The front of a powered ankle is a two-part metal housing. It needs a smooth face over the joint line, where the shoe's tongue rubs and the wearer looks.
- The housing's front is flat and upright, 50 mm wide between bevels. It starts 90 mm below the corner where it turns back.
- There it leans back by 49°, round a 12 mm radius, and the slope ends 29 mm past the corner. (Corner means where the two flats would meet.)
- M3 threads, 11 mm either side of the middle: one pair 72 mm below the corner, one pair 21 mm up the slope.
- Damp, grit, light knocks; no structural load.
- It should add next to nothing in weight or depth.
- Ten a year.

There is nothing to carry here, only rubbing and knocks, so one thin bent sheet does it. I take 1 mm 5052, which rolls round a 12 mm radius without cracking and stands damp well. A stronger alloy such as 7075 would gain nothing and bend badly.

The sheet is 48 mm wide, 1 mm inside each bevel, so no edge hangs over to catch a sock or the tongue. It covers the full 90 mm of the front and runs 27 mm up the slope, 2 mm short of the end. The inside of the bend has the housing's own 12 mm radius, so the sheet lies flat on both faces.

The four holes are 3.6 mm, slightly wide for M3. They are cut in the flat, and the spare takes up the error that the bend adds between the two pairs.

The part in FreeCAD (millimetres):

```python
"""Silver cover.

X points across, Y backward, Z up. The origin lies on the ankle's axis, 49 behind the housing's front and 104 below the corner.
"""

import math
import FreeCAD as App
import Part
from FreeCAD import Vector


def polar(r, angle, about=(0, 0)):
    return (about[0] + r * math.cos(math.radians(angle)), about[1] + r * math.sin(math.radians(angle)))


CLEAR = {2: 2.2, 3: 3.4, 4: 4.5, 5: 5.5, 6: 6.6, 8: 9}
ANKLE_FRONT = -49
ANKLE_BROW = 104
BROW_ANGLE = 41
BROW_R = 12
SILVER_WIDTH, SILVER_THICK, SILVER_BOTTOM, SILVER_SLOPE = 48, 1, 14, 27
SILVER_SCREW_X, SILVER_SCREW_Z, SILVER_SCREW_UP = 11, 32, 21

BROW = (ANKLE_FRONT, ANKLE_BROW)


def silver_screws(lift=0):
    """Mouths and inward ways of the four screws of the silver cover."""
    up = polar(lift, BROW_ANGLE + 90, polar(SILVER_SCREW_UP, BROW_ANGLE, BROW))
    return [(Vector(x, *at), Vector(0, *polar(1, way))) for x in (-SILVER_SCREW_X, SILVER_SCREW_X) for at, way in (((ANKLE_FRONT - lift, SILVER_SCREW_Z), 0), (up, BROW_ANGLE - 90))]


def side(point):
    """A point (y, z) on the cover's left side."""
    return Vector(-SILVER_WIDTH / 2, *point)


t, end = SILVER_THICK, polar(SILVER_SLOPE, BROW_ANGLE, BROW)

# Both bends of the sheet share one centre
bend = (ANKLE_FRONT + BROW_R, ANKLE_BROW - BROW_R * math.tan(math.radians(90 - BROW_ANGLE) / 2))
angles = (180, (180 + BROW_ANGLE + 90) / 2, BROW_ANGLE + 90)
inner = [side(polar(BROW_R, a, bend)) for a in angles]
outer = [side(polar(BROW_R + t, a, bend)) for a in reversed(angles)]

inner_bottom = side((ANKLE_FRONT, SILVER_BOTTOM))
outer_bottom = side((ANKLE_FRONT - t, SILVER_BOTTOM))
inner_end = side(end)
outer_end = side(polar(t, BROW_ANGLE + 90, end))

profile = Part.Wire([edge.toShape() for edge in (
    Part.LineSegment(inner_bottom, inner[0]),
    Part.Arc(*inner),
    Part.LineSegment(inner[2], inner_end),
    Part.LineSegment(inner_end, outer_end),
    Part.LineSegment(outer_end, outer[0]),
    Part.Arc(*outer),
    Part.LineSegment(outer[2], outer_bottom),
    Part.LineSegment(outer_bottom, inner_bottom),
)])
cover = Part.Face(profile).extrude(Vector(SILVER_WIDTH, 0, 0))

# The drills start above the sheet and end below it
for mouth, way in silver_screws(2 * t):
    cover = cover.cut(Part.makeCylinder((CLEAR[3] + 0.2) / 2, 3 * t, mouth, way))

result = cover
Part.show(result)
```
